On a drone's tail a horizontal stabilizer bridges two upright fins. This part makes the stiff right-hand corner. Three are needed a year.

Datum: the fin's mid-plane, the stabilizer's trailing edge and its top face.

- Stabilizer: 5 mm thick, 122 mm chord, ending 24 mm inboard.
- Fin: 5 mm thick, top edge 11 mm down. There it runs from 34 to 107 mm forward, and its leading edge sweeps forward at 19.5° going down.
- The elevator's end is 39 mm inboard and swings 25° each way behind the stabilizer.
- The rudder's top is 53 mm down.
- A 1.5 mm servo lead leaves the fin's inner face 70 mm forward and 22 mm down, and runs inboard.
- Load: 14 N vertical and 1.5 N m of bending.

Two thin panels meet here at a right angle without touching, so the corner itself must carry the 1.5 N m. I print it in PA12 powder: sockets, gusset and cable hole come in one piece, and three a year would not repay a mould.

The stabilizer enters a socket 8 mm deep, with 2.9 mm of nylon above and 1.9 mm below. The fin enters 21 mm from below. Both slots are 5.2 mm wide, for 0.1 mm of glue on each face.

A sloping gusset links the sockets and makes the cap 35 mm high. It stays 21 mm above the rudder, and its inboard edge clears the elevator by 7 mm. Inside it is hollow, with 1.6 mm left beside the sockets, and open at the rear so that powder can be shaken out. A 5 mm hole lets the servo lead through.

CAD program (CadQuery, mm):

```python
"""Right corner cap."""

import math
import cadquery as cq

BOND = 0.1  # glue line
SKIN = 0.5
CORE_T = 4
BOOM_SPACING = 740
BOOM_X = BOOM_SPACING / 2
PANEL_T = CORE_T + 2 * SKIN
NOSE_L = 5
LEAD_HOLE = 5
STAB_UP, STAB_TE, STAB_CHORD, STAB_SPAN, STAB_SOCKET = 244, -569, 122, 676, 8
FIN_TE = -535
FIN_ROOT_UP = 14
FIN_H = 219
FIN_ROOT_CHORD = 145
FIN_SWEEP = 19.5
FIN_TIP_CHORD = FIN_ROOT_CHORD - FIN_H * math.tan(math.radians(FIN_SWEEP))
FIN_EXIT = 208
RUDDER_ROD_UP = 86
CAP_UP, CAP_H = 247, 35
CAP_X, CAP_WALL = STAB_SPAN / 2, 1.6
CAP_ROWS = [(-597, 24.5, 5, 5), (-572, 30, 10, 10.5), (-545, 35, 10, 10.5), (-508, 39.5, 10, 10.5), (-481, 40.5, 10, 10.5), (-460, 38, 10, 10.5),
            (-450, 34.5, 10, 10.5), (-443, 29, 10, 10.5)]
HINGE_GAP = 4
LEAD_EXIT = (32, 38)


def block(x, y, z):
    """A box between the limits x, y and z."""
    return cq.Workplane(origin=(min(x), min(y), min(z))).box(
        abs(x[1] - x[0]), abs(y[1] - y[0]), abs(z[1] - z[0]), centered=False)


def crosswise(d, x, y=0, z=0):
    """A round hole or boss along x."""
    return cq.Workplane("YZ", origin=(min(x), y, z)).circle(d / 2).extrude(abs(x[1] - x[0]))


def polygon(corners):
    return cq.Sketch().face(cq.Wire.makePolygon([cq.Vector(*p) for p in corners], close=True))


def rounded_polygon(corners, radius):
    return polygon(corners).vertices().fillet(radius).reset()


def even(rows, count=0):
    """Rows at even steps, on curves that pass through the given ones and never overshoot them."""
    steps = [math.hypot(b[0] - a[0], max(abs(v - u) for u, v in zip(a[1:5], b[1:5]))) for a, b in zip(rows, rows[1:])]
    rates = [[(v - u) / h for u, v in zip(a, b)] for a, b, h in zip(rows, rows[1:], steps)]
    slopes = [rates[0], *([2 * p * q / (p + q) if p * q > 0 else 0 for p, q in zip(a, b)] for a, b in zip(rates, rates[1:])), rates[-1]]
    out, count = [], count or min(max(round(sum(steps) / 15), 20), 40)
    for i in range(count):
        s, k = i * sum(steps) / (count - 1), 0
        while k < len(steps) - 1 and s > steps[k]:
            s, k = s - steps[k], k + 1
        t, h = s / steps[k], steps[k]
        out.append([(1 + 2 * t) * (1 - t) ** 2 * a + t * (1 - t) ** 2 * h * p + t * t * (3 - 2 * t) * b + t * t * (t - 1) * h * q
                    for a, b, p, q in zip(rows[k], rows[k + 1], slopes[k], slopes[k + 1])])
    return out


FIN_LEAD = (LEAD_EXIT[1] - HINGE_GAP / 2, RUDDER_ROD_UP - LEAD_EXIT[0] - FIN_ROOT_UP)
FIN_OUTLINE = [(0, 0), (FIN_ROOT_CHORD, 0), (FIN_TIP_CHORD, FIN_H), (0, FIN_H)]


def make_right_corner_cap():
    """Joins stabilizer and fin over a hollow gusset; x counts from its inboard edge, z from its top.
    y points forward, and the stabilizer's trailing edge lies at y = -569."""
    fin, top = BOOM_X - CAP_X, STAB_UP - CAP_UP
    skirt, slot = fin + PANEL_T, PANEL_T / 2 + BOND
    outlines = []
    for y, width, lip, foot in even(CAP_ROWS):
        outline = (
            polygon([(0, 0), (0, -lip), (5, -lip), (skirt - foot, -CAP_H), (skirt, -CAP_H), (width, 0)])
            .vertices(">Y and (not <X)").fillet(8).reset()
            .vertices("<Y").fillet(2).reset()
            .vertices("<X and >Y").fillet(1).reset()
        )
        outlines.append(outline.wires().val().moved(cq.Plane.named("XZ", (0, y, 0)).location))
    part = cq.Workplane(obj=cq.Solid.makeLoft(outlines))
    part = part.cut(block((-1, STAB_SOCKET), (STAB_TE - BOND, STAB_TE + STAB_CHORD + BOND), (top + BOND, top - PANEL_T - BOND)))
    part = part.cut(
        cq.Workplane("YZ", origin=(fin, FIN_TE - BOND, FIN_ROOT_UP - CAP_UP))
        .polyline([(u + (NOSE_L + 0.6) * (u > 0), v) for u, v in FIN_OUTLINE]).close()
        .extrude(slot, both=True)
    )
    inner, outer = STAB_SOCKET + CAP_WALL, fin - slot - CAP_WALL
    part = part.cut(
        cq.Workplane("XZ", origin=(0, CAP_ROWS[1][0] - 3, 0))
        .placeSketch(rounded_polygon([(inner, -2), (inner, -11), (outer, -30), (outer, -12), (21, -2)], 1))
        .extrude(-(CAP_ROWS[-1][0] - CAP_ROWS[1][0] - 2))
    )
    part = part.cut(
        cq.Workplane("XZ", origin=(0, CAP_ROWS[0][0] - 1, 0))
        .placeSketch(rounded_polygon([(7, -3.5), (10, -8), (skirt - 5, -32), (skirt - 3, -31), (22, -3.5)], 0.6))
        .extrude(-24)
    )
    part = part.cut(block((15, fin - 0.5), (-535, -462), (-2.5, -12)))
    return part.cut(crosswise(LEAD_HOLE, (0, fin), FIN_TE + FIN_LEAD[0], FIN_ROOT_UP + FIN_EXIT - CAP_UP))


result = make_right_corner_cap()
```
